A wheeled robot cart needs a deck low in its frame for two controllers, each 483 × 355 mm and 7 kg. Take the frame's centre as datum, with x along it. The deck lies on two 30 mm wide rails centred at y = ±360, and M6 screws go down into their slots at x = ±690. Corner posts leave 1440 mm between them along x, and the frame is 750 mm wide. Four 30 mm square posts rise from the deck to the rails above, at (0, −360), (0, 360), (290, 0) and (540, 0). Each has an M8 thread in its lower end and is screwed from below with a button head, 14 mm across and 4.4 mm high. The room is dry. We build 50 a year.

The deck bridges 690 mm between the rails and carries little, so 15 mm plywood is enough. One 7 kg controller at mid-span, spread over a strip 483 mm wide, bends it by about 0.6 mm at a modulus of 6 GPa, even without help from the middle posts.

It is routed in one piece to 1438 × 750 mm, which leaves 1 mm at each end between the corner posts. The corners have a 5 mm radius. Four 6.6 mm holes take the M6 screws.

The posts' screws come from below, and two of them lie right over the rails. Their heads must not lift the deck, so each 9 mm hole has a counterbore 16 mm wide and 5 mm deep from the underside. That hides the 4.4 mm head and leaves 10 mm of wood to clamp. All four posts get the same hole.

The model, in CadQuery:

```python
"""Shelf."""

import cadquery as cq

PROFILE = 30
CART_L = 1500
CART_W = 750
SHELF_T = 15
POST_Y = (CART_W - PROFILE) / 2
PROPS = [(0, -POST_Y), (0, POST_Y), (290, 0), (540, 0)]
SHELF_SCREWS = [(x, y) for x in (-690, 690) for y in (-POST_Y, POST_Y)]

CLEAR = {2: 2.4, 2.5: 2.9, 3: 3.4, 4: 4.5, 5: 5.5, 6: 6.6, 8: 9}

LONG_RAIL = CART_L - 2 * PROFILE

radius = 5

prop_recesses = cq.Workplane("XY").pushPoints(PROPS).circle(16 / 2).extrude(5)

result = (
    cq.Workplane("XY")
    .box(LONG_RAIL - 2, CART_W, SHELF_T, centered=(True, True, False))
    .edges("|Z")
    .fillet(radius)
    .faces(">Z")
    .workplane(origin=(0, 0, SHELF_T))
    .pushPoints(SHELF_SCREWS)
    .hole(CLEAR[6])
    .pushPoints(PROPS)
    .hole(CLEAR[8])
    .cut(prop_recesses)
)
```
